The electronics and battery of an underwater vehicle need a dry cylindrical room that withstands 100 m of sea water, 1.0 MPa from outside. Two end caps close it, 360 mm apart between their flanges. Each cap has a 105.9 mm spigot that reaches 15 mm in, with 2.5 mm O-rings 5 and 10.5 mm from the flange, in grooves of 102.1 mm root diameter. A carrier with 104.2 mm hoops slides through the inside, and rings of 110.3 mm bore are bonded on outside at both ends. Production is 200 a year.

Drawn 6061 tube of 110 mm outside and 105 mm bore fits both the outer rings and the carrier as it comes. Only the ends need a lathe: they are faced and bored to 106 mm, 18 mm deep, which squeezes the O-rings 22% and passes the whole spigot. A lead-in of about 20°, 2.5 mm long, keeps the O-rings from being cut.

Buckling decides the wall. Taken as endlessly long, a 2.5 mm wall collapses at about 69,000/(4 × 0.91) × (2.5/53.75)³ = 1.9 MPa, and the caps raise that. Hoop stress is highest where the seal bore leaves 2 mm: 1.0 × 55/2 = 28 MPa, far below yield.

The lead-in thins the rim to 1.1 mm, but that part lies outside the seals, with water on both sides. Anodising protects the surface.

CAD program (CadQuery, mm):

```python
"""Pressure tube."""

import cadquery as cq

TUBE_D, TUBE_BORE, SEAL_D, SEAL_L, TUBE_Y = 110, 105, 106, 18, (-160, 200)
TUBE_L = TUBE_Y[1] - TUBE_Y[0]

TUBE_MOUTH = [
    (SEAL_D / 2 + 0.9, TUBE_L / 2),
    (SEAL_D / 2, TUBE_L / 2 - 2.5),
    (SEAL_D / 2, TUBE_L / 2 - SEAL_L),
    (TUBE_BORE / 2, TUBE_L / 2 - SEAL_L - 1),
]

tube = (
    cq.Workplane("XZ")
    .polyline(
        [
            (TUBE_D / 2, TUBE_L / 2),
            *TUBE_MOUTH,
            *[(r, -z) for r, z in TUBE_MOUTH[::-1]],
            (TUBE_D / 2, -TUBE_L / 2),
        ]
    )
    .close()
    .revolve(360, (0, 0, 0), (0, 1, 0))
)

result = tube
```
